Each of the robot's six legs slides up and down on a rail, and two coil-over shocks hold it up. I need the piece that carries their upper eyes on the fixed arm. Datum: the rail's centre line and the mounting face of its carriages. Two carriages, 62 mm apart, have flanges 47 x 40 mm and four M5 threads each at 38 x 30 mm; they are bolted to a flat pad on the arm, 60 x 112 mm and centred on the pair. The shocks stand one each side, their axes 46 mm from the centre line and their springs 24 mm thick. Their upper eyes take M6 bolts, seat 37 mm from the centre line, and lie 28 mm in front of the mounting face, 30 mm above the upper carriage's centre. A plate 50 mm wide moves up and down between them. Load: 620 N upward on each eye. Mud and spray; 480 a year.

The carriages are bolted to the arm anyway, so the bracket goes between them as a 3 mm shim and needs no screws of its own. It is laser-cut S235, folded into a U, zinc plated and powder coated. The powder must stay off both faces of the back and off the eyes' seats: under the screws it creeps, and they slacken.

The back is 74 x 128 mm and lies under both carriages, with their eight holes and a slot between the rows to save weight. At the top its folds reach forward as two ears 32 mm tall, whose outer faces are the seats at 37 mm. Inside they stay 9 mm clear of the moving plate, which leaves room for nuts and bolt ends.

With 620 N at 28 mm, an ear bends on edge with 620 x 28 / 512 = 34 MPa. The eye sits outside the sheet, which adds about 68 MPa of twist. Both are modest for this steel. Holes in the ears take M6 clinch nuts, since nobody could hold a loose nut behind them.

Beside each ear the same 620 x 28 = 17360 Nmm twists the back. A strip of it only as tall as the ear, 32 x 3 mm, would take 3 x 17360 / (32 x 9) = 181 MPa, and S235 yields in shear at about 136. So the back keeps its full width of 74 mm down all its 128 mm, and both folds run on below the ears as lips that end 14 mm in front of the mounting face. Even if only half that height takes the twist, it falls to 90 MPa. The lips clear the springs by over 4 mm.

The model, in CadQuery:

```python
"""Shock bracket.

X = 0 is the rail's centre line and Y = 120 the carriages' mounting face, with the arm on its +Y side.
Z is up from the ground; the upper carriage's centre is at 245.
"""

import cadquery as cq

SIDES = (-1, 1)
HOUSING_END = 86
SLIDE_T = 12
RAIL_GROOVE = 2
RAIL_Y = HOUSING_END + SLIDE_T - RAIL_GROOVE
CARRIAGE_Y, CARRIAGE_Z, CARRIAGE_PITCH = RAIL_Y + 24, 214, 62  # two HGW15 carriages: mounting face, height midway between them, spacing
CARRIAGE_PAD = (30, CARRIAGE_PITCH / 2 + 25)  # half the width and height of their seat on an arm
BRACKET_T, BRACKET_HALF, BRACKET_LIP = 3, 37, 14  # the lips' reach in front of the mounting face
SHOCK_Y, SHOCK_Z, SHOCK_L = HOUSING_END + SLIDE_T / 2, 133, 142
CLEARANCE = {2.9: 3.4, 3: 3.4, 4: 4.5, 5: 5.5, 6: 6.6, 8: 9}
CLINCH = {3: (4.2, 6.3, 1.5), 4: (5.4, 7.9, 2), 6: (8.7, 11, 4)}  # shank, body, height


def grid(us, vs):
    return [(u, v) for u in us for v in vs]


def block(half, front, back, radius, z0, z1):
    """A block with its two upright edges at the back rounded."""
    return (
        cq.Workplane("XY", origin=(0, (front + back) / 2, z0))
        .rect(2 * half, back - front)
        .extrude(z1 - z0)
        .edges("|Z and >Y")
        .fillet(radius)
    )


def folded(front, back, thickness, radius, z0, z1):
    """A sheet bent into a channel that is open to the front, with that inside radius."""
    outside = block(BRACKET_HALF, front, back, radius + thickness, z0, z1)
    return outside.cut(block(BRACKET_HALF - thickness, front, back - thickness, radius, z0, z1))


CARRIAGE_THREADS, CARRIAGE_LEVELS = grid((-19, 19), (-15, 15)), [CARRIAGE_Z + s * CARRIAGE_PITCH / 2 for s in SIDES]
CARRIAGE_HOLES = [(x, level + z) for level in CARRIAGE_LEVELS for x, z in CARRIAGE_THREADS]

back, top = CARRIAGE_Y + BRACKET_T, SHOCK_Z + SHOCK_L + 11
ears = folded(SHOCK_Y - 11, back, BRACKET_T, 3, top - 32, top).edges("|X and <Y").fillet(9)

lip = CARRIAGE_Y - BRACKET_LIP  # below the ears the folds run on, and share out their twist
part = ears.union(folded(lip, back, BRACKET_T, 3, CARRIAGE_Z - CARRIAGE_PAD[1], top - 32))

# Lightens the plate between the two rows of carriage screws.
pad_window = (
    cq.Workplane("XZ", origin=(0, back, 0))
    .center(0, CARRIAGE_Z - 5)
    .slot2D(50 + 16, 16, 90)
    .extrude(BRACKET_T)
)
carriage_holes = (
    cq.Workplane("XZ", origin=(0, back, 0))
    .pushPoints(CARRIAGE_HOLES)
    .circle(CLEARANCE[5] / 2)
    .extrude(BRACKET_T)
)
clinch_holes = (
    cq.Workplane("YZ", origin=(0, SHOCK_Y, SHOCK_Z + SHOCK_L))
    .circle(CLINCH[6][0] / 2)
    .extrude(BRACKET_HALF + 1, both=True)
)

result = part.cut(pad_window).cut(carriage_holes).cut(clinch_holes)
```
